- Links a toothed belt, a linear guide and a force sensor in a finger slide. Datum: the rear end of the guide block's top face, on its centre line.
- Guide block: 40 long, 20 wide, four M3 threads at 12 and 28 mm, ±7.5 to the sides.
- Belt: 3 mm pitch, 6 wide, back 1.27 thick. The backs of its two runs begin 7.3 mm either side of the centre line, teeth inward, 4.5 to 10.5 mm above the block. One run is gripped, the other passes freely.
- The sensor's foot is 9 mm wide and stands on the centre line 4 mm above the block, held by M3 screws at 6 and 24 mm.
- A magnet, 3 × 2 mm, faces down at −6, 7.5 mm to the side of the free run.
- The neighbouring slide runs 22 mm away.
- Force along the belt: 60 N both ways.
- 480 a year.

With 22 mm between slides, the body keeps to the guide block's 20 mm. It is milled from 6061-T6 flat bar in three set-ups and anodised.

On the free side only a floor of 2.3 mm remains. The belt passes 2.2 mm above it, which clears button heads 1.65 mm high. The middle is raised to 4 mm for the sensor, whose two screws come up from below in countersinks.

The other side rises to 11 mm and grips the belt. A 1.4 mm slit takes only the belt's back, while its teeth lie in scallops in the slit's flank, so the grip doesn't depend on clamping. Two gaps let a key reach the guide block's screws. They leave seven scallops, and 60 N / 7 is under 9 N a tooth.

A small tab at the rear holds the magnet.

The model, in build123d:

```python
"""Carriage. The slit takes only the belt's back, so that seven of its teeth are held in the scalloped flank. The tab carries the home sensor's magnet. The origin lies 10 below the brief's datum: the guide block's top face is at z = 10."""

import math
from build123d import *

STROKE_START = 20
GUIDE = (40, 20, 10)
GUIDE_HOLES = [(u, v) for u in (12, 28) for v in (-7.5, 7.5)]
BELT_PITCH = 3
TIP_R = 7.26
BELT_LOW = 14.5
SENSOR_AT = (14, -7.5)
HOME_MAGNET = (3, 2)
CARRIAGE_TOP, CARRIAGE_SEAT, HOME_U = 21, 12.3, SENSOR_AT[0] - STROKE_START
BEAM_W = 9
BEAM_LOW = 14
BEAM_SCREWS = (6, 24)
GRIP_D, GRIP_V, GRIP_FLANK, GRIP_SLIT = 2, TIP_R - 0.2, TIP_R - 0.06, 1.4
GRIP_TEETH, GRIP_GAPS = [2 + k * BELT_PITCH for k in (0, 1, 5, 6, 7, 11, 12)], ((6.8, 15.2), (24.8, 33.2))  # the other six teeth lie in the gaps
UP = (0, 0, 1)
DOWN = (0, 0, -1)
AHEAD = (1, 0, 0)
FAR = (0, 1, 0)
CLEAR = {3: 3.4, 4: 4.5, 5: 5.5, 6: 6.6, 8: 9}
SUNK_HEAD = 2.24  # ISO 10642, times the thread
CUT = Mode.SUBTRACT


def sin(degrees):
    return math.sin(math.radians(degrees))


def tan(degrees):
    return math.tan(math.radians(degrees))


def outline(corners, plane=Plane.XY):
    """A face from its corners (x, y) or (x, y, radius)."""
    points, runs = [Vector(c[0], c[1]) for c in corners], []
    for k, p in enumerate(points):
        r = corners[k][2] if len(corners[k]) > 2 else 0
        a, b = (points[k - 1] - p).normalized(), (points[(k + 1) % len(points)] - p).normalized()
        half = a.get_angle(b) / 2
        runs.append((p + a * (r / tan(half)), p + (a + b).normalized() * (r / sin(half) - r), p + b * (r / tan(half))) if r else (p, p, p))
    edges = []
    for (a, m, b), following in zip(runs, runs[1:] + runs[:1]):
        if (a - b).length > 1e-6:
            edges.append(Edge.make_three_point_arc(a, m, b))
        if (following[0] - b).length > 1e-6:
            edges.append(Edge.make_line(b, following[0]))
    face = Face(Wire(edges))
    return plane * (face if face.normal_at().Z > 0 else -face)


def oblong(x0, x1, y0, y1, r=0):
    return [(x0, y0, r), (x1, y0, r), (x1, y1, r), (x0, y1, r)]


def prism(corners, start, end, axis="Z", mode=Mode.ADD):
    """Extrudes an outline along an axis. Its corners are (x, y) for Z, (x, z) for Y and (y, z) for X."""
    plane = {"Z": Plane.XY.offset(start), "Y": Plane.XZ.offset(-start), "X": Plane.YZ.offset(start)}[axis]
    extrude(outline(corners, plane), end - start, dir={"Z": UP, "Y": FAR, "X": AHEAD}[axis], mode=mode)


def block(x0, x1, y0, y1, z0, z1, r=0, mode=Mode.ADD):
    prism(oblong(x0, x1, y0, y1, r), z0, z1, mode=mode)


def holes(d, points, way, depth, sink=0, counterbore=None):
    """Drills from each point along the way. sink: diameter of a 90 degree countersink; counterbore: (diameter, depth)."""
    mouth = [(sink / 2, 0), (d / 2, (sink - d) / 2)] if sink else [(counterbore[0] / 2, 0), (counterbore[0] / 2, counterbore[1]), (d / 2, counterbore[1])] if counterbore else [(d / 2, 0)]
    tool = Solid.revolve(outline([(0, 0), *mouth, (d / 2, depth), (0, depth)], Plane.XZ), 360, Axis.Z)
    add([Plane(p, z_dir=way) * tool for p in points], mode=CUT)


def sunk_holes(thread, points, way, depth):
    holes(CLEAR[thread], points, way, depth, sink=SUNK_HEAD * thread)


def level(points, z):
    return [(p[0], p[1], z) for p in points]


(length, width, low), spine = GUIDE, BEAM_W / 2
with BuildPart() as carriage:
    prism([(HOME_U - 3, -width / 2, 1), (length, -width / 2), (length, width / 2), (0, width / 2), (0, -spine, 2.2), (HOME_U - 3, -spine, 1)], low, CARRIAGE_SEAT)
    block(0, length, -spine, width / 2, CARRIAGE_SEAT, BEAM_LOW)
    block(0, length, spine + 0.5, width / 2, BEAM_LOW, CARRIAGE_TOP)
    for a, b in GRIP_GAPS:
        block(a, b, spine, width, CARRIAGE_SEAT, CARRIAGE_TOP, 2.2, CUT)
    block(0, length, GRIP_FLANK, GRIP_FLANK + GRIP_SLIT, BELT_LOW, CARRIAGE_TOP, mode=CUT)
    holes(GRIP_D, [(u, GRIP_V, CARRIAGE_TOP) for u in GRIP_TEETH], DOWN, CARRIAGE_TOP - BELT_LOW)
    holes(CLEAR[3], level(GUIDE_HOLES, low), UP, CARRIAGE_SEAT - low)
    holes(HOME_MAGNET[0] + 0.1, [(HOME_U, SENSOR_AT[1], low)], UP, CARRIAGE_SEAT - low)
    sunk_holes(3, [(u, 0, low) for u in BEAM_SCREWS], UP, BEAM_LOW - low)

result = carriage.part
```
